Four of these small bevel gears sit between the two side gears of a differential and share the torque between the wheels. That makes 6,000 a year.

Everything is measured from the point where the gear axes meet, at 90°. The side gears have 12 straight teeth of module 6.5, pressure angle 22.5°, pitch cone 56.3° and a profile shift of -0.25. The gear turns on a hardened pin of 21.94 mm. Its back bears on a cupped bronze washer with a hollow radius of 49.05 mm, 40 mm across. Shafts of 42 mm diameter run along the side gears' axis.

At peak torque each gear passes 48 kN to its pin, half from each side gear. It turns slowly in bends, and faster when one wheel slips and spins, in splashed oil.

The side gears fix the mesh: a 56.3° cone leaves 33.7° for this gear, and so eight teeth. That few would be badly undercut, so the profile is shifted by +0.25, which matches the side gears and thickens the roots.

The back is a ball of 49 mm radius about the common centre. It seats itself in the cupped washer, and the washer centres the gear under thrust. The teeth run inward to about 34 mm from the centre, well clear of the shafts. There the 22 mm bore leaves about 4 mm under the tooth roots, so a thicker pin would soon cost strength.

It is precision forged with its teeth in case-hardening steel, which pays at 6,000 a year. Then it is bored and its back is turned, both true to the teeth, since the forging's thickness varies too much to set the mesh. Last it is carburised and finished in the bore. At 24 kN a mesh the teeth are at or above their static limit, so the peak load needs a test.

The part in CadQuery (millimetres):

```python
"""Differential pinion."""

from math import acos, atan2, cos, degrees, hypot, pi, radians, sin, tan
import cadquery as cq

SPIDER_TEETH = 8
SIDE_TEETH = 12
BEVEL_PRESSURE = 22.5
BEVEL_BACKLASH = 0.36
SPIDER = (SPIDER_TEETH, SIDE_TEETH, 6.5, 0.25)
GEAR_BALL = 49
GEAR_TOE = 34
SPIDER_D = 22


def cones(teeth, mate, module, shift):
    """A bevel gear's cone distance and its root, pitch and tip angles."""
    distance, pitch = module * hypot(teeth, mate) / 2, degrees(atan2(teeth, mate))
    root, tip = (pitch + degrees(atan2((h + shift) * module, distance)) for h in (-1.2, 0.95))
    return distance, root, pitch, tip


def on_cone(distance, angle):
    return distance * sin(radians(angle)), distance * cos(radians(angle))


def tooth_space(gear):
    """One space of a bevel gear at its heel, square to the pitch line; its flanks are spherical involutes."""
    teeth, _, module, shift = gear
    distance, *angles = cones(*gear)
    root, pitch, tip = map(radians, angles)
    base = sin(pitch) * cos(radians(BEVEL_PRESSURE))
    roll = lambda g: acos(cos(g) / (1 - base**2) ** 0.5) / base - acos(base / (1 - base**2) ** 0.5 / tan(g))
    width = module * (pi / 2 - 2 * shift * tan(radians(BEVEL_PRESSURE))) + BEVEL_BACKLASH / 2
    low = max(root + 0.35 * module / distance, pi / 2 - acos(base / cos(radians(10))))
    flank = []
    for g in (low + (tip + 0.1 * module / distance - low) * k / 4 for k in range(5)):
        half = width / (teeth * module) + roll(g) - roll(pitch)
        x, y, z = sin(g) * cos(half), sin(g) * sin(half), cos(g)
        depth = x * sin(pitch) + z * cos(pitch)
        flank.append(((x * cos(pitch) - z * sin(pitch)) * distance / depth, y * distance / depth))
    floor, rim = distance * tan(root - pitch), (flank[-1][0] + 2 * module, flank[-1][1])

    # the flank runs on straight to the floor
    slope = cq.Edge.makeSpline([cq.Vector(x, y, 0) for x, y in flank]).tangentAt(0)
    corner = (floor, flank[0][1] + slope.y / slope.x * (floor - flank[0][0]))
    opposite = [(x, -y) for x, y in reversed(flank)]
    outline = (
        cq.Workplane("XY")
        .moveTo(*corner)
        .lineTo(*flank[0])
        .spline(flank)
        .lineTo(*rim)
        .lineTo(rim[0], -rim[1])
        .lineTo(*opposite[0])
        .spline(opposite)
        .lineTo(corner[0], -corner[1])
        .close()
        .val()
    )
    face = cq.Face.makeFromWires(outline)
    corners = cq.Workplane(obj=face).vertices("<X").vals()
    return face.fillet2D(0.33 * module, corners).outerWire()


def tooth_spaces(gear):
    """All spaces of a bevel gear whose cones meet at the origin, one of them toward x."""
    distance, _, pitch, _ = cones(*gear)
    place = cq.Location((0, 0, 0), (0, 1, 0), pitch) * cq.Location((0, 0, distance))
    heel = tooth_space(gear).moved(place)
    space = cq.Solid.makeLoft([heel.scale(f) for f in (0.55, 1.2)], True)
    return cq.Workplane("XY").newObject(
        [space.rotate((0, 0, 0), (0, 0, 1), k * 360 / gear[0]) for k in range(gear[0])]
    )


def ball_blank(gear, ball):
    """The cone of a differential gear, with a ball-shaped heel."""
    _, root, _, tip = cones(*gear)
    toe = on_cone(GEAR_TOE, root - 1)
    sphere = cq.Workplane("XY").sphere(ball).rotate((0, 0, 0), (0, 0, 1), 180 / gear[0])
    return (
        cq.Workplane("XZ")
        .polyline([(0, toe[1]), toe, on_cone(GEAR_TOE + 3, tip), on_cone(2 * ball, tip), (0, 2 * ball)])
        .close()
        .revolve(360, (0, 0, 0), (0, 1, 0))
        .intersect(sphere)
    )


bore = cq.Workplane("XY").circle(SPIDER_D / 2).extrude(GEAR_BALL)

result = ball_blank(SPIDER, GEAR_BALL).cut(tooth_spaces(SPIDER)).cut(bore)
```
